We need 1,600 a year of the long member that carries a guide rail along each side of a robot's floor track; it fits between two end plates 924 mm apart and stands on feet 800 mm apart. Measured from the track's middle plane and the top of the feet, the rail (23 wide, M6 screws every 60) is centred at 146 and the back of a gear rack (M8 every 120, at 185) lies at 174, both on seats 197 high, while a side skirt takes M5 screws at 192 and a drip sheet lies against the outer face at 210 with M5 screws 168 high, both pairs 480 apart. Rack and skirt are on opposite sides of the track, each guide block presses with up to 10 kN, rail and rack must be parallel, and the middle must stay clear to 85 mm each side for spanners.

The load is small for a member of this size. With 10 kN at mid-span the moment is 10,000 × 800 / 4 = 2,000 N m, only about 6 MPa in a 200 × 120 × 12 box section. The wall is thick for the threads, and because the rail presses on it between the beam's two sides.

The S235 box section must be hot-finished, with outside corners of 18 mm radius as drawn. Those of a cold-formed one, about 36 mm, would end the rack's seat at 188 mm, within its M8 holes. It is sawn to 924 mm and welded in. Only then are the two seats milled, 3 mm deep, so welding can't distort them. That leaves 9 mm of wall, nine turns of an M6 thread. Between the seats stays a rib 16.5 mm wide. Its two sides are the reference edges against which rail and rack are clamped, so one set-up makes them parallel.

Every beam gets all the holes, for rack, skirt and drip sheet. Turned end for end, the same piece then serves either side of the track. Its inner face lies 90 mm from the middle, clear of the spanners.

CAD program (CadQuery, mm):

```python
"""Beam. x runs outward from its own middle plane, which lies 150 from the track's; z = 0 is the top of the feet."""

import cadquery as cq

MODULE = 960
FOOT = (740, 100, 20)
BULKHEAD_T = 15
BED_GAP = 3
BEAM = dict(w=120, h=200, wall=12, r=18, length=MODULE - 2 * (BULKHEAD_T + BED_GAP))
BEAM_X = 150
RIB = 3  # the seats are milled so deep; the rib left between them is the reference edge of rail and rack
BEAM_TOP = BEAM["h"] - RIB
BED_TOP = FOOT[2] + BEAM_TOP
RAIL_X, RACK_HOLE_X, SKIRT_HOLE_X = 146, 185, 192
RAIL_PITCH, RACK_PITCH, COVER_PITCH = 60, 120, 480


def spaced(pitch, length=MODULE, middle=0):
    return [middle + (k + 0.5) * pitch - length / 2 for k in range(length // pitch)]


RAIL = (23, 3820, 22)
RACK_BACK = 26
RACK_X = -200
RACK_SKIRT_TOP = BED_TOP - 1
RACK_SKIRT_SCREW = 28

w, h, wall, r, length = BEAM.values()

bore = (
    cq.Workplane("XY", origin=(0, 0, h / 2))
    .box(w - 2 * wall, length, h - 2 * wall)
    .edges("|Y")
    .fillet(r - wall)
)
part = (
    cq.Workplane("XY", origin=(0, 0, h / 2))
    .box(w, length, h)
    .edges("|Y")
    .fillet(r)
    .cut(bore)
)

for middle in (RAIL_X + RAIL[0] / 2 - w / 2, -RACK_X - RACK_BACK + w / 2):
    seat = cq.Workplane("XY", origin=(middle - BEAM_X, 0, BEAM_TOP)).rect(w, length).extrude(RIB)
    part = part.cut(seat)

# rail, rack and skirt
for x, pitch, m, depth in (
    (RAIL_X, RAIL_PITCH, 6, wall - RIB),
    (RACK_HOLE_X, RACK_PITCH, 8, wall - RIB),
    (SKIRT_HOLE_X, COVER_PITCH, 5, wall - RIB + 1),
):
    holes = (
        cq.Workplane("XY", origin=(0, 0, BEAM_TOP))
        .pushPoints([(x - BEAM_X, y) for y in spaced(pitch)])
        .circle(m / 2)
        .extrude(-depth)
    )
    part = part.cut(holes)

# rack skirt
holes = (
    cq.Workplane("YZ", origin=(w / 2, 0, 0))
    .pushPoints([(y, RACK_SKIRT_TOP - RACK_SKIRT_SCREW - FOOT[2]) for y in spaced(COVER_PITCH)])
    .circle(5 / 2)
    .extrude(-wall)
)
part = part.cut(holes)

result = part
```
